This piece closes the underside of a drone's hollow front right arm. Positions are in mm from the middle of the four rotors at ground level: x aft, y right, z up.

The upper half meets it on a plane through the arm's centreline, from (-78, 59, 81) to (-145, 177, 125), pitched 13° nose-up. That half has 2.2 mm sockets at (-101.2, 86, 92.8) and (-120.2, 145, 111.3), and a 38.6 mm motor pad about an axis through (-143.9, 180, 151.8), leaning 6° aft and 5° inward.

Inside, a metal spar 8 mm wide ends at y 72, its underside 3.2 below the centreline. Thrust presses this piece up against it at y 69 with 38 N. The hull clasps the root in a 37 × 11 oval at y 59; its 7 mm bosses cross at (-84, 52).

Wires run just above the joint plane. Rain gets in at the motor and must not reach the hull. We need 4,000 a year.

Two jobs shape this half: passing 38 N to the spar and stopping water. It is moulded in PA6-GF30 with 1.9 mm walls, 1.1 in the root that enters the hull, open upward so that the core lifts straight out.

Under the spar stands a rib that thickens downward to the wall. At the contact it is about 2.4 mm thick and 8 wide, so the pressure is 38 / 19 = 2 MPa.

The arm falls toward the hull, and so does any water in it. A dam across the full width at y 76 reaches up to the joint plane, and the wires pass over it. Just outboard, near the lower trailing edge, an 8 mm hole at y 81 lets the water out; its edge lies at the foot of the dam. A 1.6 mm hole would be too small: surface tension can hold 4 × 0.072 / 0.0016 = 180 Pa in it, or 18 mm of water, while the dam runs over toward the hull with only about 3.5 mm above such a hole's outer end. The larger hole alone is not enough: it lies further out, where the arm is higher, which leaves about 2.6 mm above the arm's underside, and 8 mm can still hold 4 × 0.072 / 0.008 = 36 Pa, or 3.7 mm. So a collar under the arm carries the hole 3 mm further down; with 2.6 + 3 = 5.6 mm above its end it drains before the dam runs over. Hole and collar both widen upward by 1° a side, to leave the mould.

Two 1.85 mm pins enter the sockets and hold the halves in line for welding. The outer end is cut round to fit the motor pad, and a hole in the root clears the hull's bosses. A fin points down from the middle of the arm.

CAD program (build123d, mm):

```python
"""Front right arm cover, drawn as the left one and mirrored. The origin is the top of its motor's hub, at (-145.7, 180, 152) in the brief; z runs up the leaning shaft."""

from functools import cache
from math import copysign, cos, hypot, pi, radians, sin, tan
from build123d import *

WALL = 1.3  # of the hull, round the arm's root
ROTOR_X, ROTOR_Y, ROTOR_Z = 145.7, 180, 152
LEAN = {"front": (6, 5), "rear": (-6, -2)}  # degrees aft and inward
ARM = {"front": [(59, -97.5, -58.5, 85.5, 76.5, 7, 7), (177, -161.5, -129, 128.5, 121, 6, 6)],
       "rear": [(56, 40, 80.5, 84, 73, 7.3, 7.6), (177, 129, 163, 129.4, 120.2, 6, 6.3)]}
FIN_OUT = 114.5
ARM_WALL, WIRE_WAY, ARM_PIN_D, ARM_PINS = 1.9, 7, 2, [(86, -8), (145, 7)]
WIRE_SIDE = {"front": 1, "rear": -1}
SPAR = [(28, 6, -9, 3.5), (34.6, 6, -6.4, 3.5), (38, 5.7, -3.2, 3.5), (45, 5.3, -3.2, 3.5), (73, 3.8, -3.2, 2.4)]
SADDLE_OUT = 69
DAM_OUT = 76
WEEP = (81, 11)
WEEP_D, WEEP_END, COLLAR_WALL = 8, 8.8, 1.3  # the hole ends 8.8 under the joint plane, 3 below the arm's underside
FINS = {"front": [[(2, -17, 16, 2.6), (6, -16.7, 13.5, 2.4), (10, -16, 8.5, 2.2), (14.5, -14.5, 2.5, 1.8), (17.5, -11.5, -2.5, 1.3), (18.5, -8.5, -5.5, 0.6)],
                  [(-2, -17, 13, 2.6), (-6, -16, 8.5, 2.4), (-11, -13.5, 1, 2), (-15.5, -11.3, -4.5, 1.4), (-16.5, -9.5, -7, 0.6)]],
        "rear": [[(1.5, -15, 17, 2.6), (7, -10.5, 16.9, 2.4), (13, -3.5, 16.8, 2.2), (19, 4.5, 16.6, 1.8), (23, 10, 16, 1.3), (24, 12.5, 14.8, 0.6)]]}
SPIGOT_OUT, SPIGOT_PLAY, SPIGOT_WALL = 38.5, 0.5, 1.1
STUB_SCREW = {"front": (-84, -52, 77.2), "rear": (66, -49, 70.1)}
PAD_R = 19.3
PAD_AFT = 1.8
PAD_TOP = -22.3
PAD_FLOOR = -29
ARM_DIMPLE = (46.6, -58.3, 78.7)
X = Vector(1, 0, 0)
Z = Vector(0, 0, 1)


def outline(points, plane=Plane.XY, height=lambda u: 0):
    """A closed sketch through corners (u, v, blend); each corner is blended over that length."""
    at = [plane.from_local_coords((u, v, height(u))) for u, v, _ in points]
    corners = []
    for k, p in enumerate(at):
        back, on = at[k - 1] - p, at[(k + 1) % len(at)] - p
        corners.append([p + way.normalized() * min(points[k][2], 0.46 * way.length) for way in (back, on)])
    edges = []
    for k, (start, end) in enumerate(corners):
        if points[k][2]:
            edges.append(Edge.make_bezier(start, at[k], end))
        edges.append(Edge.make_line(end, corners[(k + 1) % len(at)][0]))
    return Wire(edges)


def inset(points, depth):
    """The same corners, moved inward by depth."""
    at = [Vector(u, v) for u, v, _ in points]
    turn = copysign(1, sum(a.cross(b).Z for a, b in zip(at, at[1:] + at[:1])))
    moved = []
    for k, p in enumerate(at):
        a, b = (p - at[k - 1]).normalized(), (at[(k + 1) % len(at)] - p).normalized()
        q = p + Z.cross(a + b) * (turn * depth / (1 + a.dot(b)))
        blend = points[k][2]
        moved.append((q.X, q.Y, blend and max(blend - turn * depth * a.cross(b).Z / (1 + a.dot(b)), 0.3)))
    return moved


def oblong(u0, u1, v0, v1, blend=0):
    return [(u0, v0, blend), (u1, v0, blend), (u1, v1, blend), (u0, v1, blend)]


def prism(points, start, end, draft=0, plane=Plane.XY):
    """The sketch extruded from one height to another; it narrows by the draft on its way."""
    first = outline(points, plane.offset(start))
    if not draft:
        return Solid.extrude(Face(first), plane.z_dir * (end - start))
    return Solid.make_loft([first, outline(inset(points, abs(end - start) * tan(radians(draft))), plane.offset(end))], ruled=True)


def block(x0, x1, y0, y1, z0, z1, plane=Plane.XY):
    return prism(oblong(x0, x1, y0, y1), z0, z1, plane=plane)


def rod(at, way, d, length, draft=0):
    """A round boss or hole from a point; it narrows by the draft on its way."""
    plane = Plane(at, z_dir=way)
    if draft:
        return Solid.make_cone(d / 2, d / 2 - length * tan(radians(draft)), length, plane)
    return Solid.make_cylinder(d / 2, length, plane)


def oval(centre, along, up, down, fullness, taper=0, count=24, camber=Vector()):
    """A smooth section: half its length, its reach to either side and the rise of its middle line, as vectors. Fullness 2 is an ellipse."""
    points = []
    for k in range(count):
        c, s = (copysign(abs(f(2 * pi * (k + 0.5) / count - pi / 2)) ** (2 / fullness), f(2 * pi * (k + 0.5) / count - pi / 2)) for f in (cos, sin))
        points.append(centre + along * c + (up + down) * (0.5 * s * (1 + taper * c)) + (up - down) * (0.5 * s * s) + camber * (1 - c * c))
    return Wire([Edge.make_spline(points, periodic=True, parameters=list(range(count + 1)))])


def row_at(rows, x):
    """The row at x, on curves through the given rows that never overshoot them."""
    rates = [[(v - u) / (b[0] - a[0]) for u, v in zip(a, b)] for a, b in zip(rows, rows[1:])]
    slopes = [rates[0], *([2 * p * q / (p + q) if p * q > 0 else 0 for p, q in zip(a, b)] for a, b in zip(rates, rates[1:])), rates[-1]]
    k = min(sum((x - r[0]) * (rows[-1][0] - rows[0][0]) > 0 for r in rows[1:]), len(rows) - 2)
    h = rows[k + 1][0] - rows[k][0]
    t = (x - rows[k][0]) / h
    return [(1 + 2 * t) * (1 - t) ** 2 * a + t * (1 - t) ** 2 * h * p + t * t * (3 - 2 * t) * b + t * t * (t - 1) * h * q
            for a, b, p, q in zip(rows[k], rows[k + 1], slopes[k], slopes[k + 1])]


def steps(start, end, count):
    return [start + (end - start) * k / count for k in range(count + 1)]


def join(*features):
    add(list(features), clean=False)


def cut(*features):
    add(list(features), clean=False, mode=Mode.SUBTRACT)


def keep(feature):
    add(feature, clean=False, mode=Mode.INTERSECT)


def rotor_frame(end, side=-1):
    aft, inward = (tan(radians(a)) for a in LEAN[end])
    up = Vector(aft, -side * inward, 1).normalized()
    return Plane((ROTOR_X if end == "rear" else -ROTOR_X, side * ROTOR_Y, ROTOR_Z), x_dir=X - up * up.X, z_dir=up)


def wing_section(rows, out, wall=0):
    """The left arm's section at that distance from the middle, less a wall."""
    _, x0, x1, z0, z1, up, down = row_at(rows, out)
    a, b = row_at(rows, out - 0.5), row_at(rows, out + 0.5)
    fore, aft = (wall * hypot(1, b[k] - a[k]) for k in (1, 2))
    rise = (b[3] + b[4] - a[3] - a[4]) / 2
    chord = Vector(1, 0, (z1 - z0) / (x1 - x0))
    lead, trail = Vector(x0, -out, z0) + chord * fore, Vector(x1, -out, z1) - chord * aft
    above, below = (wall * hypot(1, rise + way * (b[k] - a[k]), chord.Z) for k, way in ((5, 1), (6, -1)))
    return oval((lead + trail) / 2, (trail - lead) / 2, Z * (up - above), Z * (down - below), 2.3)


def arm_tube(end, start, stop, wall=0):
    return Solid.make_loft([wing_section(ARM[end], out, wall) for out in (start, stop)], ruled=True)


def arm_line(end, out):
    """The middle of the left arm."""
    _, x0, x1, z0, z1, *_ = row_at(ARM[end], out)
    return Vector((x0 + x1) / 2, -out, (z0 + z1) / 2)


def arm_way(end):
    return (arm_line(end, 100) - arm_line(end, 0)).normalized()


def arm_fin(end, rows):
    _, x0, x1, z0, z1, *_ = row_at(ARM[end], FIN_OUT)
    chord, way, up = Vector(1, 0, (z1 - z0) / (x1 - x0)), arm_way(end), rotor_frame(end).z_dir
    across = (way - chord * way.X) / -way.Y
    heights = [rows[0][0] + (rows[-1][0] - rows[0][0]) * sin(a) for a in steps(0, 1.45, 8)[:-1]] + [rows[-1][0]]
    return Solid.make_loft([oval(arm_line(end, FIN_OUT) + up * h + chord * ((a + b) / 2), chord * ((b - a) / 2), across * t, across * t, 3, count=16)
                            for h, a, b, t in (row_at(rows, h) for h in heights)])


def chord_plane(end):
    """The seam between the left arm and its cover."""
    _, x0, x1, z0, z1, *_ = ARM[end][0]
    chord = Vector(x1 - x0, 0, z1 - z0)
    return Plane(arm_line(end, 100), x_dir=chord, z_dir=arm_way(end).cross(chord))


def arm_bore(end, share=1):
    """The hollow of the left arm, or with a smaller share the surface inside its wall."""
    root, tip, spigot = ARM[end][0][0], ARM[end][1][0], WALL + SPIGOT_PLAY + share * SPIGOT_WALL
    return Solid.make_loft([wing_section(ARM[end], out, wall) for out, wall in ((SPIGOT_OUT - 3, spigot), (root + 3, spigot), (root + 8, share * ARM_WALL), (tip + 1, share * ARM_WALL))], ruled=True)


def pad_notch(end):
    """The wires' way from the bore into the room under the motor."""
    inboard = rotor_frame(end).to_local_coords(arm_line(end, 160))
    return prism(oblong(10, 26, -WIRE_WAY / 2, WIRE_WAY / 2), PAD_FLOOR, -50, -1, Plane((0, 0, 0), x_dir=(inboard.X, inboard.Y, 0), z_dir=Z))


def pad_room(end):
    return rod((PAD_AFT, 0, PAD_TOP + 5), -Z, 2 * PAD_R + 0.4, 30, 0.55) - pad_notch(end)


def stub_screw_way(end):
    """The hull's bosses, from above and below, meet in this hole through the arm's root."""
    return rod(rotor_frame(end).to_local_coords(Vector(STUB_SCREW[end])) - Z * 15, Z, 7.8, 30)


def arm_pins(end):
    return [rotor_frame(end).to_local_coords(arm_line(end, out) + chord_plane(end).x_dir * (along * WIRE_SIDE[end])) for out, along in ARM_PINS]


def in_arm(end, out, aft, up):
    """A point that far aft of the left arm's middle, measured square to the arm, and that high over its chord."""
    way, chord = arm_way(end), chord_plane(end).x_dir
    return arm_line(end, out) + chord * (aft * hypot(way.X, way.Y) / -way.Y / chord.X) + Z * up


def along_arm(end, sections):
    """A loft through corners (aft, up), which are given for the aft half at each distance from the middle."""
    return Solid.make_loft([Wire.make_polygon([in_arm(end, out, *corner) for corner in [*half, *[(-aft, up) for aft, up in reversed(half)]]])
                            for out, half in sections], ruled=True)


def under_spar(end, lift=0):
    """All that lies beneath the metal spar."""
    return along_arm(end, [(out, [(half + 6, -30), (half + 2, under + lift)]) for out, half, under, _ in SPAR[1:]])


def cross_rib(end, out, half_width, half_thick, height, draft):
    """A rib across the left arm's hollow, which thickens from the chord toward the wall."""
    frame, chord = rotor_frame(end), chord_plane(end).x_dir
    plane = Plane(arm_line(end, out) - frame.z_dir * copysign(4, height), x_dir=chord - frame.z_dir * chord.dot(frame.z_dir), z_dir=frame.z_dir)
    return frame.to_local_coords(prism(oblong(-half_width, half_width, -half_thick, half_thick), 0, height, -draft, plane) & arm_bore(end, 0.5))


def end_draft(end, out):
    """What lies inboard of a cut across the left arm, once that cut is drafted both ways from the chord."""
    _, x0, x1, z0, z1, *_ = row_at(ARM[end], out)
    chord, up = Vector(x1 - x0, 0, z1 - z0).normalized(), rotor_frame(end).z_dir
    plane = Plane(arm_line(end, out), x_dir=up - chord * up.dot(chord), z_dir=chord)
    return prism([(0, 0, 0), (15, 0.2, 0), (15, -9, 0), (-15, -9, 0), (-15, 0.2, 0)], -30, 30, plane=plane)


@cache
def arm_shell(end):
    """The left arm's tube with its spigot and fins, about its motor's shaft."""
    root, tip, own = ARM[end][0][0], ARM[end][1][0], rotor_frame(end).to_local_coords
    with BuildPart() as part:
        join(own(arm_tube(end, root + 0.05, tip) - end_draft(end, root + 0.1)))
        cut(rod((PAD_AFT, 0, 0), -Z, 2 * PAD_R - 2.8, 60, 0.6))
        join(*[own(arm_fin(end, rows)) for rows in FINS[end]])
        join(own(arm_tube(end, SPIGOT_OUT - 1, root + 2, WALL + SPIGOT_PLAY) - end_draft(end, SPIGOT_OUT)))
        cut(own(arm_bore(end)) - pad_room(end))
        cut(stub_screw_way(end))
    return part.part


def under_chord(end):
    return rotor_frame(end).to_local_coords(block(-150, 150, -150, 150, 0, -60, chord_plane(end))) - pad_room(end)


@cache
def arm_cover(end):
    """The lower half of a left arm. The thrust presses its rib against the spar's tip."""
    own, shell = rotor_frame(end).to_local_coords, arm_shell(end)
    with BuildPart() as part:
        join(shell, cross_rib(end, DAM_OUT, 25, 0.55, -16, 0.6))
        keep(under_chord(end))
        join(cross_rib(end, SADDLE_OUT, 6, 0.2, -12, 8) & own(under_spar(end)))
        weep = own(arm_line(end, WEEP[0]) + chord_plane(end).x_dir * WEEP[1]) - Z * WEEP_END
        join(rod(weep, Z, WEEP_D + 2 * COLLAR_WALL, WEEP_END, -1) - own(arm_bore(end, 0.5)))  # the collar, outside the hollow only
        cut(rod(weep - Z, Z, WEEP_D, WEEP_END + 1, -1))
        if end == "rear":
            cut(rod(own(Vector(ARM_DIMPLE)), -Z, 2, 4, -3))
        join(*[rod(at + Z * 2.4, -Z, ARM_PIN_D - 0.15, 10, -1) & own(arm_bore(end, 0.5)) for at in arm_pins(end)])
    return part.part


result = mirror(arm_cover('front'), Plane.XZ)
```
